This piece is the foot of a hand lever on a bench press; each machine has two.

Datum: the lever's 12 mm pivot pin, with "up" along the lever and "inboard" towards the machine's middle.
- A steel rod, 16 mm in diameter, stands 8 mm inboard, with its end 21 mm up. A hand pushes outward with 200 N, 384 mm up.
- Two links, each 6 mm thick, pull on an 8 mm pin, 11.2 mm inboard and 8.4 mm up, one on each side. Together they pull with up to 6.9 kN.
- All this works between cheeks 30.8 mm apart, whose ends are rounded to 14 mm radius about the pivot.
- At rest the lever leans 35° outward. A fixed 8 mm pin, 19 mm inboard and 7 mm above the pivot (true vertical), must stop it there. It swings 35° further.
- A sheet-steel spring eye sits round the rod, 54 mm up, held by an M3 screw 12.5 mm inboard of the rod's axis.
- 4,000 a year.

The hand's 77 Nm turns into up to 6.9 kN at the link pin, only 14 mm from the pivot. A ductile iron sand casting takes that, and knocks on the lever as well.

The lower part is a tongue milled to 18 mm. With a link on each side it makes 30 mm and fits between the cheeks. The link pin is pressed into a reamed hole and bears with 6.9 kN / (8 × 18) = 48 MPa. Between the two holes 4 mm of iron remains.

Above 18 mm, clear of the cheeks' ends, the tongue grows into a barrel 33 mm across. The rod stands on the floor of a bore 33 mm deep. A 5 mm cross hole for a spring pin runs parallel to the pivot, so it lies where the rod's bending stress is zero. An inboard lug of 8 mm radius comes down on the stop pin. A 37 mm bead finishes the mouth.

The model, in CadQuery:

```python
"""Socket."""

import math
import cadquery as cq

DRAFT = 1  # on all sand castings
TIGHT = 0.02  # dowel holes are reamed so much under size
PITCH = {3: 0.5, 4: 0.7, 5: 0.8, 6: 1, 8: 1.25, 12: 1.5}
EYE_TAP = (7, 9)
LEVER_X = 78
END_R = 14
STOP = cq.Vector(59, 7)
PIN_D = 12
DOWEL_D = 8
REST = 35
ROD_D = 16
ROD_X = -8
ROD_FOOT = 21
CROSS_Z = 36
CROSS_D = 5
SOCKET_D, SOCKET_TOP, BEAD_D, TONGUE, TONGUE_TOP = 33, 54, 37, 18, 18
EYE_SCREW = 12.5
CRANK_R = 14
CRANK_ANGLE = 108


def polar(radius, angle):
    return turned(cq.Vector(radius, 0), angle)


def turned(point, angle):
    c, s = math.cos(math.radians(angle)), math.sin(math.radians(angle))
    return cq.Vector(point.x * c - point.y * s, point.x * s + point.y * c)


def bearing(v):
    return math.degrees(math.atan2(v.y, v.x))


def acos(value):
    return math.degrees(math.acos(round(value, 12)))


def band(workplane, *circles):
    """The outline drawn anticlockwise round circles (x, y, radius); a negative radius is a hollow, 0 a corner."""
    following = circles[1:] + circles[:1]
    runs = []
    for (*a, ra), (*b, rb) in zip(circles, following):
        step = cq.Vector(*b) - cq.Vector(*a)
        out = bearing(step) - acos((ra - rb) / step.Length)
        runs.append((cq.Vector(*a) + polar(ra, out), cq.Vector(*b) + polar(rb, out), out))
    start = runs[0][0]
    outline = workplane.moveTo(start.x, start.y)
    for (a, b, out), (c, _, out_next), (*centre, r) in zip(runs, runs[1:] + runs[:1], following):
        if (b - a).Length > 1e-6:
            outline = outline.lineTo(b.x, b.y)
        if r:
            turn = (out_next - out) % 360 if r > 0 else -((out - out_next) % 360)
            mid = cq.Vector(*centre) + polar(r, out + turn / 2)
            outline = outline.threePointArc((mid.x, mid.y), (c.x, c.y))
    return outline.close()


def tapped(at, d, depth, drilled):
    """A blind thread, with the tap drill's end beyond it."""
    drill = round(d - PITCH[d] + 0.01, 1)
    return (
        cq.Workplane("XZ", origin=at)
        .polyline([
            (0, 0),
            (d / 2, 0),
            (d / 2, -depth),
            (drill / 2, -depth),
            (drill / 2, -drilled),
            (0, -drilled - 0.3 * drill),
        ])
        .close()
        .revolve(360, (0, 0, 0), (0, 1, 0))
    )


CRANK = polar(CRANK_R, CRANK_ANGLE)
SOCKET_PIN = turned(CRANK, REST)
SOCKET_LUG = turned(STOP + cq.Vector(-LEVER_X, DOWEL_D / 2 + 8), REST)  # lies on the stop pin at rest


def socket_casting():
    """Parted at y = 0, with stock on the mouth and on both sides of the tongue."""
    hollow = SOCKET_LUG + polar(14, REST - 90)
    plate = band(
        cq.Workplane("XZ"),
        (0, 0, END_R - 1),
        (-4, 30, 8),
        (-20, 34, 6),
        (SOCKET_LUG.x, SOCKET_LUG.y, 8),
        (hollow.x, hollow.y, -6),
    ).extrude(TONGUE / 2 + 1.5, both=True, taper=DRAFT)
    r, top = SOCKET_D / 2, SOCKET_TOP + 1.5
    barrel = band(
        cq.Workplane("XZ", origin=(ROD_X, 0, 0)),
        (0, TONGUE_TOP - 2, 0),
        (r - 3, TONGUE_TOP + 2, 3),
        (r + 3, SOCKET_TOP - 9, -3),
        (BEAD_D / 2 - 2.5, SOCKET_TOP - 2.5, 2.5),
        (r - 2, top - 0.3, 0),
        (0, top, 0),
    ).revolve(360, (0, 0, 0), (0, 1, 0))
    return plate.union(barrel)


# the mouth and the sides of the tongue
mouth = cq.Workplane("XY", origin=(0, 0, SOCKET_TOP)).box(100, 100, 10, centered=(True, True, False))
sides = (
    cq.Workplane("XY", origin=(0, 0, TONGUE_TOP - 50))
    .pushPoints([(0, -(TONGUE + 10) / 2), (0, (TONGUE + 10) / 2)])
    .box(100, 10, 50, centered=(True, True, False))
)
socket = socket_casting().cut(mouth).cut(sides)

# the pin, dowel and cross holes
cross_holes = (
    cq.Workplane("XZ")
    .circle(PIN_D / 2)
    .moveTo(SOCKET_PIN.x, SOCKET_PIN.y)
    .circle((DOWEL_D - TIGHT) / 2)
    .moveTo(ROD_X, CROSS_Z)
    .circle(CROSS_D / 2)
    .extrude(SOCKET_D, both=True)
)
socket = socket.cut(cross_holes)

for d, floor in ((ROD_D - 0.5, ROD_FOOT), (ROD_D, ROD_FOOT + 0.6)):  # the rod stands on the drill's flat floor
    socket = socket.cut(cq.Workplane("XY", origin=(ROD_X, 0, floor)).circle(d / 2).extrude(SOCKET_TOP - floor))
socket = socket.cut(tapped((ROD_X - EYE_SCREW, 0, SOCKET_TOP), 3, *EYE_TAP))

result = socket
```
